Each powered link of a jointed survey probe has two drive units, pushed in from opposite ends of a shell. The shell joins them, seals them and takes the joint's loads.

From either end face:

- The units' shoulders stand 150 mm apart.
- Each unit's spigot is 90.88 mm across for the first 8.5 mm, then 89.88 mm from 9 to 20 mm.
- An O-ring, 90.6 mm across on its groove, sits 12 to 14 mm in.
- Eight M3 threads lie 6 mm in, at 22.5° and every 45° on.
- Inside, two motors together measure 88.3 mm across.
- Outside, 1 mm of tape is wound on; 98 mm is the limit over it.
- Bending up to 67 N·m; mud, water, knocks.
- Twenty a year.

The 98 mm limit less the tape leaves a 96 mm outside. 6061 tube is bored from each end; at twenty a year that beats any special section.

The bore has three steps. The mouth is 91 mm for 9.5 mm, so the 90.6 mm O-ring passes the screw holes without being cut. A ramp then squeezes the ring into a 90 mm seat, which runs to 15 mm. Beyond that the bore opens to 93 mm, which clears the motors by over 2 mm and saves about 0.14 kg.

The wall is thinnest there, 1.5 mm. In bending it sees 67,000 N·mm / 10,360 mm³ = 6.5 MPa, so knocks and not the joint's moment will test it.

Eight countersunk 3.4 mm holes an end sink the M3 heads 0.15 mm below the surface, so the tape lies smooth over them. Both ends are alike, and the tube fits either way round.

CAD program (build123d, mm):

```python
"""Link tube."""

import math
from build123d import *

CORE_D = 96  # bare metal
LONG = 230
LEAD_IN = 0.5
CLEAR = {2: 2.2, 3: 3.4, 4: 4.5, 5: 5.5, 6: 6.6, 10: 11}
SHOULDER_X = 40
TUBE_BORE = 90
MOUTH_D, MOUTH_L, MOUTH_RAMP = 91, 9.5, 1.5  # a tube is wider over its screw holes, so that the O-ring passes them
RING_ANGLES = [22.5 + 45 * k for k in range(-4, 4)]  # countersunk M3 round each end of a tube, set with thread sealant under the tape
RING_INSET, RING_SINK = 6, 0.15
TUBE_STOCK, TUBE_RELIEF, TUBE_SEAT, TUBE_RAMP, TUBE_REACH = 89, 93, 15, 2, 85  # bore as bought, and behind the seats
DOWN = (Align.CENTER, Align.CENTER, Align.MAX)


def polar(r, angle, about=(0, 0)):
    return about[0] + r * math.cos(math.radians(angle)), about[1] + r * math.sin(math.radians(angle))


def facing(at, way):
    """The mouth of a hole, or the seat of a screw, whose z looks along way."""
    return Location(Plane(origin=at, z_dir=way))


def radial(z, r, angles=RING_ANGLES):
    return [facing((*polar(r, a), z), (*polar(1, a), 0)) for a in angles]


def ring_holes(length, r):
    """At both ends of a tube."""
    return radial(RING_INSET, r) + radial(length - RING_INSET, r)


def chamfered(corners):
    """Corners (r, z) of a turned section; a third number breaks that corner."""
    points = []
    for k, (r, z, *edge) in enumerate(corners):
        for other in (corners[k - 1], corners[(k + 1) % len(corners)]) if edge else ():
            share = edge[0] / math.dist((r, z), other[:2])
            points.append((r + (other[0] - r) * share, z + (other[1] - z) * share))
        if not edge:
            points.append((r, z))
    return points


def section(corners, plane=Plane.XZ):
    with BuildSketch(plane) as sketch:
        Polygon(*chamfered(corners), align=None)
    return sketch.sketch


def drilled(d, depth):
    Cylinder(d / 2, depth, align=DOWN, mode=Mode.SUBTRACT)


def sink_d(sink):
    """The mouth of a countersink for an ISO 10642 M3 whose head lies so far under the surface."""
    return 2.24 * 3 + 2 * sink


def countersunk(at, sink):
    with Locations(at):
        drilled(CLEAR[3], 5)
        with Locations(Pos(0, 0, 0.5) * Rot(0, 0, 30)):
            Cone(1, sink_d(sink) / 2 + 0.5, sink_d(sink) / 2 - 0.5, align=DOWN, mode=Mode.SUBTRACT)


LINK_L = LONG - 2 * SHOULDER_X


def tube_bore(length):
    """From one end: the mouth, the O-ring's seat, and the relief as far as a boring bar reaches."""
    bore = [(MOUTH_D / 2, 0, LEAD_IN), (MOUTH_D / 2, MOUTH_L), (TUBE_BORE / 2, MOUTH_L + MOUTH_RAMP), (TUBE_BORE / 2, TUBE_SEAT), (TUBE_RELIEF / 2, TUBE_SEAT + TUBE_RAMP)]
    return bore + ([(TUBE_RELIEF / 2, TUBE_REACH), (TUBE_STOCK / 2, TUBE_REACH + TUBE_RAMP)] if length > 2 * TUBE_REACH else [])


def tube_section(length):
    far = [(r, length - z, *edge) for r, z, *edge in tube_bore(length)]
    return [(CORE_D / 2, 0, 0.3), (CORE_D / 2, length, 0.3), *far, *tube_bore(length)[::-1]]


length = LINK_L

with BuildPart() as tube:
    revolve(section(tube_section(length)), Axis.Z)
    for at in ring_holes(length, CORE_D / 2):
        countersunk(at, RING_SINK)

result = tube.part
```
